While the dies on the press's right side are filled, the upper punches must hang level, clear of the feeder. This cam holds them there. 40 a year.

Heights are from the underside of the disc that carries it, radii from the turret's axis:
- **Disc:** 449.9 mm across and 12 mm thick. Two 9 mm holes at radius 208, 16° to each side of the cam's middle, take screws from above.
- **Beam:** underside at +35.
- **Guide ring below:** top at -21.5.
- **Neighbouring cams:** they end in one plane, 181 mm from the axis.
- **Punches:** on radius 260, head flats at +33.35. The head is 25.4 across. Its underside slopes at 37° from 5.5 below the flat to a 16 mm neck. The 19 mm barrel starts 25 below the flat.

About nine punches, each under 0.3 kg, slide round at 1.1 m/s with oiled heads. None may jump up.

Nine punches weigh less than 3 kg together, so wear decides here, not strength. The cam is milled from 42CrMo4 plate and nitrided, which gives a hard skin with little distortion, then blackened.

- **Track:** a lip sloped at 37°, like the underside of the heads, so that they bear along a line, not an edge.
- **Lip:** it reaches to radius 251.6, which is 0.4 mm from the necks. Its underside is at +15. If a punch jumps, the shoulder of its barrel meets the lip after about 5.5 mm.
- **Below the lip:** the wall steps back to radius 250.3, clear of the barrels by 0.2 mm.
- **Foot:** 18 mm thick, with two M8 threads. The wall above it, 225 mm in radius inside, centres the cam on the disc.
- **Ends:** one straight cut, 181.1 mm from the axis, leaves a 0.1 mm gap to the neighbours. The seams run slantwise across the track, so a head passes them gradually.

The part in CadQuery (millimetres):

```python
"""Plain dwell cam. Holds the upper punches up over the right feeder.

Heights are from the floor: the underside of the disc is at 1240. The cam is drawn on the press's left side,
and turned by half a turn about the turret's axis to its place on the right.
"""

import math
import cadquery as cq


def sin(angle):
    return math.sin(math.radians(angle))


def cos(angle):
    return math.cos(math.radians(angle))


def tan(angle):
    return math.tan(math.radians(angle))


def polar(r, angle):
    """The point at that radius and track angle."""
    return -r * sin(angle), -r * cos(angle)


PITCH_R = 260
PUNCH_L = 133.35
HEAD_R = 12.7
HEAD_ANGLE = 37
HEAD_RIM = 5.5  # depth of the rim's lower edge from the flat
ENTRY = 6
LIFT = 35
TABLE_Z = 1111
UPPER_HEAD_Z = TABLE_Z - ENTRY + PUNCH_L
LIP = 9.7
CAM_WALL = 13.2
CAM_Z = 1222
DISC_Z = 1240
DISC_R = 225
CAM_SPLIT = 181
CAM_IN = 194
NECK_LIP, LIP_Z = 8.4, 1255  # the dwell cams' lip, from the punches' axes, and its underside
SIDE_CAM_SCREWS = [polar(208, a) for a in (74, 106)]
BEAM_Z = 1275


def turned(profile):
    """A profile (r, z) revolved about z."""
    return cq.Workplane("XZ").polyline(profile).close().revolve(360, (0, 0), (0, 1))


def under_head(r):
    """The depth of the cone under a punch's head, at that distance from its axis."""
    return HEAD_RIM + (HEAD_R - r) * tan(HEAD_ANGLE)


HEAD_ROOM = [(PITCH_R - r, UPPER_HEAD_Z - under_head(r)) for r in (7, CAM_WALL)] + [(PITCH_R - r, UPPER_HEAD_Z + 40) for r in (CAM_WALL, 7)]


def dwell_track():
    """The level track, whose lip reaches into the punches' necks so that they can't jump out."""
    ring = turned([
        (CAM_IN, CAM_Z),
        (PITCH_R - LIP, CAM_Z),
        (PITCH_R - LIP, LIP_Z),
        (PITCH_R - NECK_LIP, LIP_Z),
        (PITCH_R - NECK_LIP, BEAM_Z - 0.5),
        (DISC_R, BEAM_Z - 0.5),
        (DISC_R, DISC_Z),
        (CAM_IN, DISC_Z),
    ])
    return ring.cut(turned([(r, z + LIFT) for r, z in HEAD_ROOM]))


segment = (
    cq.Workplane("XY", origin=(-300, 0, CAM_Z))
    .box(300 - CAM_SPLIT - 0.1, 600, BEAM_Z - CAM_Z, centered=(False, True, False))
)
screws = (
    cq.Workplane("XY", origin=(0, 0, CAM_Z))
    .pushPoints(SIDE_CAM_SCREWS)
    .circle(8 / 2)
    .extrude(DISC_Z - CAM_Z)
)

result = dwell_track().intersect(segment).cut(screws)
```
